Please design the upper body of a pneumatic gripper, which is also its cylinder. Datum: middle of the joint face below; x along the stroke, y rearward, z up.

- **Below:** a 50 × 30 mm steel housing, flush, with M2.5 threads at (±15, ±11.6) and 2.5 mm dowels at (±11.5, 12.6), 3 mm proud.
- **Cover:** oval, 37.5 × 21.5 × 5.5 mm, on the joint plane; O-ring at z 0.8 to 2.8, air notch at (14, −7) from z 3.6 up.
- **Piston:** runs in a 36 × 20 mm oval; seal sweeps z 6.6 to 15.8, crown reaches 21.3.
- **Air:** 8 bar, two M5 fittings at +x.
- **Top plate:** M4 screws at (20.5, 8), (−20.5, −8), with 6 h6 sleeves, half sunk.
- **Front:** 4 mm switch upright at x 5.1, 0.6 mm sunk; its bracket has M2 screws at x 9.9, z 8.6 and 18.4, and a key 4.2 mm high at z 18.

Height up to 28 mm; 4,000 yearly.

The body is milled from 6061-T6 bar, which keeps it light. The bore is polished and the piece hard anodised, so the seal runs on a smooth, hard face.

The bore is blind, which saves a second cover and its seal. Its roof starts at z 21.6, 0.3 mm above the crown, and is 2.4 mm thick. At 8 bar it sees about 0.8 × 20² / (2 × 2.4²) = 28 MPa.

The cover's seat is 0.8 mm wider all round than the bore, so the piston's seal passes the lower air passage untouched at assembly. A 30° lead-in then guides it into the bore. The upper passage, at z 19.4, lies above the seal's path. The seat is 5.65 mm deep, so the joint faces close before the cover is clamped.

One dowel enters a hole and the other a slot, which allows for their spacing. The M2 threads are cut with a bottoming tap, as their 4.2 mm holes leave only 0.8 to 0.9 mm to the bore.

The model, in FreeCAD:

```python
"""Cylinder housing."""

import FreeCAD as App
import Part
from FreeCAD import Vector
from math import sqrt

LENGTH, WIDTH = 50, 30
CORNER, EDGE = 0.5, 0.4  # chamfers on upright corners and on level edges
PITCH = {2: 0.4, 2.5: 0.45, 3: 0.5, 4: 0.7, 5: 0.8, 6: 1}  # metric coarse threads; blind ones run past their screw by the tap's lead or more
BORE_L, BORE_W, ROOF_Z = 36, 20, 21.6  # blind, open toward the guide housing
LEAD_IN = 0.7  # at 30 degrees, wherever a seal enters
LEAD_IN_R = LEAD_IN / sqrt(3)
SEAT = 0.8
COVER_T = 5.5
COVER_ROOM = 0.15  # under the seat's shoulder, so that the housings close on their joint faces and not on the cover
CYLINDER_H, SEAT_DEPTH = 24, COVER_T + COVER_ROOM
PORT, PORT_Y, PORT_Z = 5, -8.8, (3.7, 18.5)  # M5 for push-in fittings
PORT_THREAD, PORT_DEPTH = 5.8, 7
PASSAGE_D, PASSAGE_Y, PASSAGE_Z, PASSAGE_DEPTH = 1.6, -7.9, (4.4, 19.4), 13.5  # the upper one lies beyond the seal's path
LEVEL_GROOVE_Z, LEVEL_GROOVE_W, LEVEL_GROOVE_DEPTH = 18, 4.5, 0.3
SWITCH_X, SWITCH_GROOVE_W, SWITCH_GROOVE_DEPTH = 5.1, 4.2, 0.6
SPARE_HOLE = (-5.3, 12.8)
FRONT_THREAD, FRONT_DEPTH = 3.6, 4.2  # cut with a bottoming tap
BASE_HOLES, BASE_SEAT, BASE_THREAD, BASE_DEPTH = [(20.5, 8), (-20.5, -8)], 3, 12, 13.5  # M4 for mounting by the top face
SLEEVE_D = 6
TIE_SCREWS = [(x, y) for x in (-15, 15) for y in (-11.6, 11.6)]
SCREW_HOLE, TIE_HEAD_D, TIE_SEAT = 2.7, 4.8, 21.3
DOWELS = [(-11.5, 12.6), (11.5, 12.6)]
DOWEL_DEPTH = 4
DOWEL_SLIP = 2.53
DOWEL_SLOT = 2.8
HOLE_X = 9.9
BRACKET_SCREWS_Z = (8.6, 18.4)
UP, DOWN = Vector(0, 0, 1), Vector(0, 0, -1)
INWARD = Vector(-1, 0, 0)  # from the port side
BACKWARD = Vector(0, 1, 0)  # from the front


def drilled(body, points, direction, diameter, depth):
    for point in points:
        body = body.cut(Part.makeCylinder(diameter / 2, depth, point, direction))
    return body


def tapped(body, points, direction, size, thread, depth):
    sink = 1.1 * size / 2
    for point in points:
        body = body.cut(Part.makeCone(sink, 0, sink, point, direction))
    body = drilled(body, points, direction, size, thread)
    return drilled(body, points, direction, size - PITCH[size], depth)


body = Part.makeBox(LENGTH, WIDTH, CYLINDER_H, Vector(-LENGTH / 2, -WIDTH / 2, 0))
body = body.makeChamfer(CORNER, [e for e in body.Edges if e.BoundBox.ZLength > 1])
body = body.makeChamfer(EDGE, [e for e in body.Edges if e.BoundBox.ZLength < 1])

# the cover's seat and the bore
end_x = (BORE_L - BORE_W) / 2
bore_r = BORE_W / 2
seat_r = bore_r + SEAT
outline = [
    (0, 0),
    (seat_r + LEAD_IN_R, 0),
    (seat_r, LEAD_IN),
    (seat_r, SEAT_DEPTH),
    (bore_r + LEAD_IN_R, SEAT_DEPTH),
    (bore_r, SEAT_DEPTH + LEAD_IN),
    (bore_r, ROOF_Z),
    (0, ROOF_Z),
    (0, 0),
]
profile = Part.Face(Part.makePolygon([Vector(end_x, y, z) for y, z in outline]))
round_end = profile.revolve(Vector(end_x, 0, 0), DOWN, 180)
flank = profile.extrude(Vector(-2 * end_x, 0, 0))
opposite = [s.rotated(Vector(0, 0, 0), UP, 180) for s in (round_end, flank)]
cavity = round_end.multiFuse([flank, *opposite]).removeSplitter()
body = body.cut(cavity)

tie_points = [Vector(x, y, CYLINDER_H) for x, y in TIE_SCREWS]
body = drilled(body, tie_points, DOWN, SCREW_HOLE, CYLINDER_H)
body = drilled(body, tie_points, DOWN, TIE_HEAD_D, CYLINDER_H - TIE_SEAT)
base_points = [Vector(x, y, CYLINDER_H) for x, y in BASE_HOLES]
body = drilled(body, base_points, DOWN, SLEEVE_D, BASE_SEAT)
body = tapped(body, base_points, DOWN, 4, BASE_THREAD, BASE_DEPTH)

body = drilled(body, [Vector(*DOWELS[0], 0)], UP, DOWEL_SLIP, DOWEL_DEPTH)
x, y = DOWELS[1]
r = DOWEL_SLIP / 2
left, right = x - (DOWEL_SLOT / 2 - r), x + (DOWEL_SLOT / 2 - r)
slot = Part.Wire([
    Part.LineSegment(Vector(left, y - r, 0), Vector(right, y - r, 0)).toShape(),
    Part.Arc(Vector(right, y - r, 0), Vector(right + r, y, 0), Vector(right, y + r, 0)).toShape(),
    Part.LineSegment(Vector(right, y + r, 0), Vector(left, y + r, 0)).toShape(),
    Part.Arc(Vector(left, y + r, 0), Vector(left - r, y, 0), Vector(left, y - r, 0)).toShape(),
])
body = body.cut(Part.Face(slot).extrude(Vector(0, 0, DOWEL_DEPTH)))

body = tapped(body, [Vector(LENGTH / 2, PORT_Y, z) for z in PORT_Z], INWARD, PORT, PORT_THREAD, PORT_DEPTH)
body = drilled(body, [Vector(LENGTH / 2, PASSAGE_Y, z) for z in PASSAGE_Z], INWARD, PASSAGE_D, PASSAGE_DEPTH)

body = body.cut(Part.makeBox(
    LENGTH, LEVEL_GROOVE_DEPTH, LEVEL_GROOVE_W,
    Vector(-LENGTH / 2, -WIDTH / 2, LEVEL_GROOVE_Z - LEVEL_GROOVE_W / 2),
))
body = body.cut(Part.makeBox(
    SWITCH_GROOVE_W, SWITCH_GROOVE_DEPTH, CYLINDER_H,
    Vector(SWITCH_X - SWITCH_GROOVE_W / 2, -WIDTH / 2, 0),
))
front_points = [Vector(x, -WIDTH / 2, z) for x, z in [SPARE_HOLE, *[(HOLE_X, z) for z in BRACKET_SCREWS_Z]]]
body = tapped(body, front_points, BACKWARD, 2, FRONT_THREAD, FRONT_DEPTH)

result = body.removeSplitter()
Part.show(result)
```
